Two upright oil pipes run down the face of a steel column to hose couplers. Pulling on the hoses must not bend the pipes or work their upper joints loose. Design a holder for both pipes, preferably from identical pieces.

- Datum: an M8 tapped hole in the column's flat face.
- The pipes are 16 mm in diameter. Their axes lie 29 mm to the left and right of the datum and 30 mm out from the face.
- The face stays flat to 47 mm on the right of the datum.
- The pipes are fixed in a valve block 182 mm above. The couplers are 162 mm below, where a person may pull outward with 300 N.
- The pipes are already fixed in the block when the holder is closed.

The hall is dusty. Twenty machines a year take one holder each, 40 pieces if it is made in two.

Since the pipes are already in place, the holder has to close round them from behind and in front. Two identical halves do that, drawn together by one M8 screw between the pipes into the column. The rear half must be held against the column before the valve block and its pipes are screwed on: the pipes leave only 22 mm behind them, too little to pass it in later.

Taking the pipes as rigidly held at the valve block, 300 N at the couplers puts 300 x (1 + 1.5 x 162 / 182), about 700 N, on the holder. If one pipe takes the whole pull, 29 mm beside the screw, the front half levers on the other pipe and the screw gets twice that, about 1.4 kN. One M8 screw carries that easily.

Each half is cut from 15 mm S235 plate with both seats in its outline, so no boring is needed. Only the 9 mm screw hole is drilled, through the edge, with 3 mm of steel left on each side.

A half is 29.5 mm deep, and the pipes' centres lie 30 mm from its back. The pair therefore stays 1 mm apart, and the screw clamps the pipes instead of closing the halves on each other. At 86 mm long, a half has 6 mm outside each pipe and ends 4 mm inside the column's flat. Paint protects it.

CAD program (CadQuery, mm):

```python
"""Pipe clamp. One half; its back lies on y = 0, and the screw's axis, which is the datum hole's, at x = 0, z = 7.5. A pair holds both pipes against the pull on their couplers."""

import cadquery as cq

CLEARANCE = {3: 3.4, 4: 4.5, 5: 5.5, 6: 6.6, 8: 9, 10: 11, 12: 13.5, 16: 17.5}
COLUMN = 200
FACE = COLUMN / 2
MANIFOLD_X = 28
MANIFOLD_T = 60
PIPE_D = 16
RETURN_X, PRESSURE_X, PIPE_Y = MANIFOLD_X - 28, MANIFOLD_X + 30, -FACE - MANIFOLD_T / 2
PIPE_CLAMP_X = (RETURN_X + PRESSURE_X) / 2
PIPE_CLAMP_L = 86
PIPE_CLAMP_T = 15
PIPE_CLAMP_GAP = 1

seat = -PIPE_Y - FACE
half = (
    cq.Workplane("XY")
    .box(PIPE_CLAMP_L, seat - PIPE_CLAMP_GAP / 2, PIPE_CLAMP_T, centered=(True, False, False))
    .pushPoints([(x - PIPE_CLAMP_X, seat) for x in (RETURN_X, PRESSURE_X)])
    .circle(PIPE_D / 2)
    .cutBlind(PIPE_CLAMP_T)
    .copyWorkplane(cq.Workplane("XZ", origin=(0, 0, PIPE_CLAMP_T / 2)))
    .circle(CLEARANCE[8] / 2)
    .cutBlind(-seat)
)

result = half
```
